Under each shelf of a vacuum oven, heat from a 460 W tubular element must reach the shelf with hardly any air to carry it. The shelf's flat underside has twelve M4 studs, 14 mm long. From its centre, in mm to the side and to the rear, they stand at (±195, ±125), (±112, ±135), (±112, 0), (0, -135) and (0, 0). The element is 6 mm thick and bent to order; its two unheated legs leave to the rear, 13.5 mm either side of the centre line. Two 6 mm sensor tubes leave 4.5 mm either side, with their tips 100 mm behind the centre. Shelf supports stand 208 mm to each side. The shelf runs at up to 180 °C, and 3,000 are needed a year.

Contact is the only good path for heat here, so element and sensors are sunk in a plate that bolts flat against the shelf. It is 6061 aluminium, which conducts well and mills cleanly. At 410 mm square it clears the supports by 3 mm.

The grooves are milled with a 6 mm ball cutter, 5.8 mm deep. The tubes stand 0.2 mm proud and are rolled flush, which presses them into the groove. With 8 mm of thickness, 2.2 mm remains below.

The element's path runs out to 165 mm, along the sides, and back inward at 60 mm. The studs at 112 mm thus stand midway between two runs and clamp the plate where the heat enters. Its bends have a 25 mm radius. Twelve 5 mm holes pass the M4 studs with some play.

The model, in CadQuery:

```python
"""Heater plate."""

import cadquery as cq

ROOM_D = 495
ROOM_T = 5
RIM_Y = 48
END_Y = RIM_Y + ROOM_D + ROOM_T  # outside of the back plate
WOOL = 45
SHELF_Y = 305
HEATER_D, HEATER_LEG, HEATER_R, GROOVE = 6, 13.5, 25, 5.8
HEATER_RUN = [(HEATER_LEG, 170), (165, 170), (165, -185), (60, -185), (60, 60)]  # one half
WELL_X = 4.5
WELL_TIP = 100
TAIL = END_Y + WOOL + 5 - SHELF_Y
HOT_PLATE = 410
HOT_T = 8
HOT_STUDS = [(u * 195, v * 125) for v in (-1, 1) for u in (-1, 1)] + [(u * 112, v * 135) for v in (-1, 0, 1) for u in (-1, 1)] + [(0, -135), (0, 0)]


def plate(w, h, t, r, holes, d):
    """A flat plate on z = 0, with round corners and like holes."""
    return (
        cq.Workplane("XY")
        .rect(w, h)
        .extrude(t)
        .edges("|Z")
        .fillet(r)
        .faces(">Z")
        .workplane(origin=(0, 0, 0))
        .pushPoints(holes)
        .hole(d)
    )


def heater_path(end):
    half = [(HEATER_LEG, end), *HEATER_RUN]
    return [(x, y, 0) for x, y in half] + [(-x, y, 0) for x, y in half[::-1]]


r = HEATER_D / 2


def section(x, y):
    """The round-bottomed groove profile, upright at (x, y)."""
    return (
        cq.Workplane("XZ", origin=(x, y, 0))
        .moveTo(-r, r)
        .lineTo(-r, r - GROOVE)
        .threePointArc((0, -GROOVE), (r, r - GROOVE))
        .lineTo(r, r)
        .close()
    )


part = plate(HOT_PLATE, HOT_PLATE, HOT_T, 8, HOT_STUDS, 5).translate((0, 0, -HOT_T))

path = cq.Wire.makePolygon([cq.Vector(*p) for p in heater_path(TAIL)]).fillet(HEATER_R)
part = part.cut(section(HEATER_LEG, TAIL).sweep(path))

for x in (-WELL_X, WELL_X):
    tip = cq.Workplane("XY", origin=(x, WELL_TIP, r - GROOVE))
    part = (
        part.cut(section(x, WELL_TIP).extrude(-HOT_PLATE / 2))
        .cut(tip.sphere(r))
        .cut(tip.circle(r).extrude(GROOVE))
    )

result = part
```
